Needed: the finger wheel that sets the cut of a hand plane, 30,000 a year. It runs on a fixed M7 x 1 left-hand stud that stands 29 mm out of a boss; the boss face is the datum.

The wheel drives a fork that straddles it. The two fork ends are round, 6.4 mm across, stand 10.6 mm apart inside and 18 outside, and are centred on the stud. They may vary by 0.18 mm, and play there is felt as lost motion. At the middle setting they are 16 mm from the datum; from there the wheel moves 5.7 mm towards the boss and 3.6 mm away.

The index finger turns it from behind, with the hand still on the handle. Round the stud there are 17 mm free in radius. Normal thrust from the fork is 125 N; a user may force the wheel with 60 N at its rim. It gets sweat and dust.

It is a round part with a thread and a groove, so it is turned from free-cutting bar, 11SMnPb30, tapped left-handed and nickel plated against sweat.

A large rim makes fine setting easy. With 17 mm free I make it 31.6 mm across and 8.5 wide, at the rear end where the finger arrives. A straight knurl in three bands gives grip. The rear is dished 5.8 mm deep, which takes out metal that does nothing.

The fork groove is 6.65 mm wide: 0.25 mm over the fork ends, so the thickest casting still enters after plating. Its bottom is 9.8 mm across, inside the 10.6 mm fork gap, and leaves 1.4 mm of wall over the thread. The flanks rise to 14 mm, so the fork ends bear on them. The front flange is 2 mm thick.

The thread is 18.2 mm long. With the wheel furthest out, nearly 14 mm still hold on the stud, so it doesn't wobble.

The part in CadQuery (millimetres):

```python
"""Depth wheel. z runs along the stud, away from the boss. z = 0 is the wheel's front face, 10.7 mm from the boss face at the middle setting."""

import cadquery as cq

M7 = 7
WHEEL_D, WHEEL_T, WHEEL_L, WHEEL_RIM, WHEEL_DISH, WHEEL_SINK, WHEEL_LEDGE = 31.6, 8.5, 24, 1.6, 5.8, 0.8, 0.7
HUB_D, NECK_D, FLANGE_T, NECK_W, BAND_GROOVE = 14, 9.8, 2, 6.65, (0.7, 1)
KNURL_TEETH, KNURL_MODULE = 77, 0.4  # straight knurl in three bands; the lathe's knurl raises no such teeth, so they are hobbed
BAND_GROOVES = [WHEEL_L - WHEEL_T * k / 3 for k in (1, 2)]

rim, hub, neck, front, floor = WHEEL_D / 2, HUB_D / 2, NECK_D / 2, WHEEL_L - WHEEL_T, WHEEL_L - WHEEL_DISH
dish = rim - WHEEL_RIM
ledge = floor + WHEEL_LEDGE
fillet = 0.4

wheel = (
    cq.Workplane("XZ")
    .moveTo(M7 / 2, 0)
    .lineTo(hub - 0.3, 0)
    .lineTo(hub, 0.3)
    .lineTo(hub, FLANGE_T)
    .lineTo(neck, FLANGE_T)
    .lineTo(neck, FLANGE_T + NECK_W)
    .lineTo(hub, FLANGE_T + NECK_W)
    .lineTo(hub, front - fillet)
    .tangentArcPoint((hub + fillet, front), relative=False)
    .lineTo(rim - 0.4, front)
    .lineTo(rim, front + 0.4)
    .lineTo(rim, WHEEL_L - 0.7)
    .lineTo(rim - 0.7, WHEEL_L)
    .lineTo(dish, WHEEL_L)
    .lineTo(dish, ledge + fillet)
    .tangentArcPoint((dish - fillet, ledge), relative=False)
    .lineTo(dish - WHEEL_LEDGE, ledge)
    .lineTo(dish - WHEEL_LEDGE, floor + fillet)
    .tangentArcPoint((dish - WHEEL_LEDGE - fillet, floor), relative=False)
    .lineTo(M7 / 2 + WHEEL_SINK, floor)
    .lineTo(M7 / 2, floor - WHEEL_SINK)
    .close()
    .revolve(360, (0, 0), (0, 1))
)

grooves = (
    cq.Workplane("XZ")
    .pushPoints([(rim, z) for z in BAND_GROOVES])
    .rect(2 * BAND_GROOVE[1], BAND_GROOVE[0])
    .revolve(360, (0, 0), (0, 1))
)
wheel = wheel.cut(grooves)

gap = cq.Sketch().trapezoid(2.5 * KNURL_MODULE, 2.5 * KNURL_MODULE, 70, angle=90)
cutter = cq.Workplane("XY", origin=(0, 0, front)).placeSketch(gap).extrude(WHEEL_T).val()
knurl = (
    cq.Workplane("XY")
    .polarArray(rim - KNURL_MODULE, 180 / KNURL_TEETH, 360, KNURL_TEETH)
    .eachpoint(lambda loc: cutter.moved(loc), True)
)
wheel = wheel.cut(knurl)

result = wheel
```
